- Closes the air valve of a suction socket on a prosthetic leg. Trapped air must escape at each step, and none may return. The wearer takes it out by hand to put the leg on.
- Datum: outer face of the valve housing.
- Housing: aluminium, M16 x 1 female thread going inward, open at its far end. Round its mouth an O-ring, 16 mm inside with 1.5 mm cord, stands 0.3 mm proud in a recess 20 mm wide.
- A bought silicone umbrella valve, 10 mm across and 1.5 mm tall, snaps into a 2 mm hole in a seat 1.5 mm thick.
- The ring around the housing is 36 mm across, and its face lies 0.3 mm below the datum.
- Room: 10 mm outward, under trousers.
- Skin contact, sweat, daily use.
- 1,500 a year.

Daily screwing by hand, next to skin and in sweat, suits acetal: it doesn't corrode and slides in a metal thread without grease. The plug is turned from bar, and the small vents are drilled.

The cap is 30 mm across and 8 mm tall, large enough to grip, with a 2.5 mm round at its rim for the trousers. Once the cap closes fully, its flat underside presses the O-ring down by the 0.3 mm that it stands proud, a fifth of its cord.

The M16 x 1 stem is 11 mm long and bored to 10 mm, so air reaches the valve freely. A groove under the cap lets the thread run out. It starts 1 mm below the cap, so the plain 16 mm land above it clears the housing's thread, which begins 1.2 mm down, by 0.2 mm. With the groove 0.5 mm lower, the land would meet that thread: the cap would stop 0.3 mm short, and the O-ring wouldn't be pressed at all.

A 1.5 mm web carries the umbrella. Four 1.5 mm vents on a 6 mm circle give 7 mm² of passage and lie wholly under its 10 mm rim. The umbrella sits in a recess 11 mm wide and 2 mm deep, 0.5 mm below the cap's face, so cloth can't press on it.

The part in OpenSCAD (millimetres):

```openscad
// Valve plug.

$fn = 96;

VALVE_BORE = 16;
VALVE_CAP_D = 30;
VALVE_CAP_T = 8;
VALVE_STEM = 11;
VALVE_R = 2.5;

// lets air out at each step, and none in
UMBRELLA_D = 10;
UMBRELLA_STEM = 2;
UMBRELLA_WEB = 1.5;
UMBRELLA_ROOM = 11;
UMBRELLA_SEAT = 6;

VENT_D = 1.5;
VENT_CIRCLE = 6;
VENTS = 4;

// beside fine threads
FINE_RELIEF = 2;
FINE_RELIEF_DEEP = 0.75;

STEM_CHAMFER = 1;
eps = 0.01;

// A round length from bottom to top.
module barrel(d, bottom, top) {
    translate([0, 0, bottom])
        cylinder(d = d, h = top - bottom);
}

module sleeve(outside, inside, bottom, top) {
    difference() {
        barrel(outside, bottom, top);
        barrel(inside, bottom - eps, top + eps);
    }
}

// A groove in a shaft, given by its root diameter and width; here the thread's run-out.
module groove(root, width, z) {
    sleeve(root + 4 * width, root, z - width / 2, z + width / 2);
}

module cap() {
    r = VALVE_CAP_D / 2;
    rotate_extrude()
        polygon([
            [0, 0],
            [r, 0],
            for (i = [0 : 24])
                let (a = i * 90 / 24)
                [r - VALVE_R + VALVE_R * cos(a), VALVE_CAP_T - VALVE_R + VALVE_R * sin(a)],
            [0, VALVE_CAP_T]
        ]);
}

module stem() {
    r = VALVE_BORE / 2;
    rotate_extrude()
        polygon([
            [0, -VALVE_STEM],
            [r - STEM_CHAMFER, -VALVE_STEM],
            [r, -VALVE_STEM + STEM_CHAMFER],
            [r, eps],
            [0, eps]
        ]);
}

// A hole through the umbrella's web.
module web_hole(d) {
    barrel(d, UMBRELLA_SEAT - UMBRELLA_WEB - eps, UMBRELLA_SEAT + eps);
}

difference() {
    union() {
        cap();
        stem();
    }
    // the land above it ends short of the housing's thread
    groove(VALVE_BORE - 2 * FINE_RELIEF_DEEP, FINE_RELIEF, -FINE_RELIEF);
    barrel(UMBRELLA_ROOM, UMBRELLA_SEAT, VALVE_CAP_T + eps);
    barrel(UMBRELLA_D, -VALVE_STEM - eps, UMBRELLA_SEAT - UMBRELLA_WEB);
    web_hole(UMBRELLA_STEM);
    for (i = [0 : VENTS - 1])
        rotate([0, 0, i * 360 / VENTS])
            translate([VENT_CIRCLE / 2, 0, 0])
                web_hole(VENT_D);
}
```
